The rear bar of a four-bar leg, on a small robot that balances on two wheels. It steers the lower leg as the body rises and falls.

Requirements:
- Two pivots, 51.5 mm apart. Each turns on a 4 mm pin with a ball bearing of 4 × 7 × 2 mm.
- Both inner rings are clamped between a 0.5 mm shim and the pin's collar, which stands 0.3 mm high under a 7.6 mm head. The link itself must not rub on either.
- With the leg stretched, the thigh's edge passes 5.6 mm below the lower pivot's centre, in the same plane as the link.
- Seven thin wires are tied to it 11 mm from the upper pivot, and the tie must not slide.
- The same piece should serve both legs, and show which edge is up.
- Pull: 35 N at a landing.
- Indoor use, 600 a year.

A pull of 35 N through a flat bar suits sheet material. Phenolic laminate 2 mm thick equals the bearing's width, so the rings lie flush and the shim and collar keep the link from rubbing.

The bearings are bonded into 7.02 mm seats. A press fit could split the laminate's layers. Both seats are milled and reamed in the same set-up that cuts the outline, which fixes the 51.5 mm between them.

The upper eye is 11 mm across. The lower one is 10 mm, which passes the thigh with 0.6 mm to spare; 11 mm would leave only 0.1. The 5.5 mm bar runs along the top of the eyes, away from the thigh. That puts its middle off the line of pull, by 2.6 mm at its narrowest point, the nick for the cable tie: 35 × 2.6 / 8.8 + 35 / 10.3 = 14 MPa, still low.

This shallow nick in the upper edge keeps the tie from sliding. It also marks the top when the piece is turned over for the other leg.

The part in CadQuery (millimetres):

```python
"""Link."""

import math
import cadquery as cq

BOND_PLAY = 0.02
LINK_L = 51.5
LINK_T = 2
LINK_W = 5.5
EYE_D = 11
TAIL_EYE_D = 10
EYE_BLEND = 2.5
LINK_EYES, LINK_DIP = [(0, 0), (LINK_L, 0)], 8
NICK_R, NICK_DEPTH = 2.5, 0.35  # seats the tie and tells the link's upper edge
PIN_BEARING = (4, 7, 2)  # MR74, one in each eye
TIE_LINK_U = 11


def polar(length, angle, start=(0, 0)):
    return (start[0] + length * math.cos(math.radians(angle)), start[1] + length * math.sin(math.radians(angle)))


def drill_z(part, places, d, z0, z1):
    """Bores along z, cut from the part that is being built."""
    return part.cut(cq.Workplane("XY", origin=(0, 0, z0)).pushPoints(places).circle(d / 2).extrude(z1 - z0))


high, low = EYE_D / 2, EYE_D / 2 - LINK_W
nose, chin = polar(TAIL_EYE_D / 2, 90 - LINK_DIP, LINK_EYES[1]), polar(TAIL_EYE_D / 2, 225, LINK_EYES[1])
bend, neck = (nose[0] - (high - nose[1]) / math.tan(math.radians(LINK_DIP)), high), (chin[0] + chin[1] - low, low)

link = (
    cq.Workplane("XY")
    .moveTo(0, high)  # the bar runs along the top of the eyes, clear of the thigh
    .lineTo(*bend)
    .lineTo(*nose)
    .threePointArc((LINK_L + TAIL_EYE_D / 2, 0), chin)
    .lineTo(*neck)
    .lineTo(EYE_D / 2, low)
    .threePointArc(polar(EYE_D / 2, 225), (0, high))
    .close()
    .extrude(LINK_T)
)
for corner, radius in (((EYE_D / 2, low), EYE_BLEND), (neck, EYE_BLEND), (bend, 10 * EYE_BLEND)):
    link = link.edges("|Z").edges(cq.selectors.NearestToPointSelector((*corner, LINK_T / 2))).fillet(radius)

link = drill_z(link, [(TIE_LINK_U, high + NICK_R - NICK_DEPTH)], 2 * NICK_R, 0, LINK_T)
link = drill_z(link, LINK_EYES, PIN_BEARING[1] + BOND_PLAY, 0, LINK_T)  # seats of the bonded bearings

result = link
```
